In a robot's elbow, four motor leads enter a steel sleeve that turns with the forearm, 170 degrees each way. A support must bear the sleeve's tail and guide the leads in. Heights are from the rear face of a mounting plate, square to the sleeve's axis. The sleeve is 18 mm outside and 16 mm inside, and ends at 28.5 mm. Round it a 25 mm shaft, ending at 24 mm, spins at up to 4,700 rpm with a 42 mm pulley that reaches 23 mm; its belt runs straight down. M4 threads lie 30 mm to the left and right. A cover closes the space at 49 mm. The leads, 4.5 to 6.5 mm thick, fill a 14.7 mm circle and come from a socket 49 mm from the axis, 21 degrees to the left of upright, seen from the rear. Sixty a year.

The support has to span a spinning pulley, bear a sleeve and hold cables. Sintered PA12 does all three in one piece, and slides well on steel.

Two 10 mm pillars at the M4 threads pass the pulley with 4 mm to spare. They carry a 7 mm thick bridge whose underside is 1 mm clear of the shaft's end. An 18.4 mm seat in it bears the sleeve's last 3.5 mm.

Above the sleeve the hole narrows to 15.2 mm. This throat is smaller than the sleeve's bore and doesn't turn, so the leads bend over its 2.5 mm rounded mouth and not over a moving steel edge.

An arm points toward the socket and ends in a raised saddle, 14 by 13 mm, where the leads are tied. The pull stops there. The pillars are bored 6.3 mm for steel sleeves, so the screws don't clamp on nylon.

The part in build123d (millimetres):

```python
"""Sleeve bridge. The bearing of the cable sleeve's tail. Its throat is narrower than the sleeve and doesn't turn: the leads bend over its round mouth, and are tied to its saddle."""

import math
from build123d import *

def grid(xs, ys):
    return [(x, y) for x in xs for y in ys]


LIMITER, LIMITER_T, LIMITER_PLAY = {4: (6, 8), 5: (7, 10)}, 1, 0.3  # flanged steel sleeves take the screws' preload off the nylon: body and flange, the flange's height, the room round the body
BOX_X = (-48, 195)
J4_PLATE_T = 10
J4_SOCKET_R = 49
J4_SOCKET_TURN = 21
J4_SLEEVE = -86.5
CABLE_SLEEVE = (16, 18)
BRIDGE_H, BRIDGE_T, BRIDGE_SCREWS, BRIDGE_THROAT = 32, 7, grid((-30, 30), (0,)), (15.2, 2.5)  # the throat's bore and the radius of its mouth
SADDLE = (14, 13)
SADDLE_H = 36


def level(z):
    return Plane.XY.offset(z)


def shape(points, radius=0):
    """A polygon, with round corners if asked."""
    face = Face(Wire.make_polygon(points))
    face = face if face.normal_at().Z > 0 else Face(Wire.make_polygon(points[::-1]))
    return face.fillet_2d(radius, face.vertices()) if radius else face


def oblong(w, h, radius=0, at=(0, 0)):
    return shape([(at[0] + i * w / 2, at[1] + j * h / 2) for i, j in ((-1, -1), (1, -1), (1, 1), (-1, 1))], radius)


def round_face(d, at=(0, 0)):
    return Face(Wire.make_circle(d / 2, Plane((*at, 0))))


def corners(profile):
    """A turned profile with its chamfers drawn out."""
    out = []
    for before, here, after in zip([profile[-1], *profile], profile, [*profile[1:], profile[0]]):
        for other in (before, after) if len(here) > 2 else ():
            share = here[2] / math.dist(here[:2], other[:2])
            out.append((here[0] + (other[0] - here[0]) * share, here[1] + (other[1] - here[1]) * share))
        out += [here] * (len(here) == 2)
    return out


def half_section(profile):
    return Face(Wire.make_polygon([(r, 0, z) for r, z in corners(profile)]))


def pad(face, z0, z1, plane=Plane.XY, mode=Mode.ADD):
    """Extrudes a sketch between two levels of a plane."""
    extrude(plane.offset(z0) * face, z1 - z0, dir=plane.z_dir, mode=mode)


def pocket(face, z0, z1, plane=Plane.XY):
    pad(face, z0, z1, plane, Mode.SUBTRACT)


def sink(plane, points, profile):
    """Holes of one profile, from a face inward."""
    tool = Solid.revolve(half_section([(0, 0), *profile, (0, profile[-1][1])] if profile[-1][0] else [(0, 0), *profile]), 360, Axis.Z)
    add([plane.location * Pos(*p) * tool for p in points], mode=Mode.SUBTRACT)


def drill(plane, points, d, depth):
    sink(plane, points, [(d / 2, 0), (d / 2, -depth)])


def limiter_seat(plane, points, thread, head_depth, depth):
    """A counterbore in plastic for a flanged sleeve, on which the screw's head bears at that depth."""
    (body, flange), floor = LIMITER[thread], head_depth + LIMITER_T
    narrow, wide = (body + LIMITER_PLAY) / 2, flange / 2 + LIMITER_PLAY
    sink(plane, points, [(wide, 0), (wide, -floor), (narrow, -floor), (narrow, -depth)])


top, (throat, mouth), toward = level(BRIDGE_H), BRIDGE_THROAT, Rot(0, 0, J4_SOCKET_TURN)
reach, sleeve_end = (J4_SOCKET_R + SADDLE[1]) / 2, BOX_X[0] - J4_PLATE_T - J4_SLEEVE
with BuildPart() as bridge:
    pad(oblong(2 * BRIDGE_SCREWS[1][0] + 14, 30, 14), BRIDGE_H - BRIDGE_T, BRIDGE_H)
    pad(toward * oblong(SADDLE[0], reach, at=(0, reach / 2)), BRIDGE_H - BRIDGE_T, BRIDGE_H)
    pad(toward * oblong(*SADDLE, at=(0, J4_SOCKET_R / 2)), BRIDGE_H, SADDLE_H)
    fillet(bridge.edges().group_by(Axis.Z)[-1], 2)
    for at in BRIDGE_SCREWS:
        pad(round_face(10, at), 0, BRIDGE_H)
    drill(top, [(0, 0)], throat, BRIDGE_T)
    fillet([e for e in bridge.edges().filter_by(GeomType.CIRCLE) if abs(e.radius - throat / 2) < 0.01 and e.center().Z > sleeve_end], mouth)
    pocket(round_face(CABLE_SLEEVE[1] + 0.4), 0, sleeve_end + 0.5)
    limiter_seat(top, BRIDGE_SCREWS, 4, 0, BRIDGE_H)

result = bridge.part
```
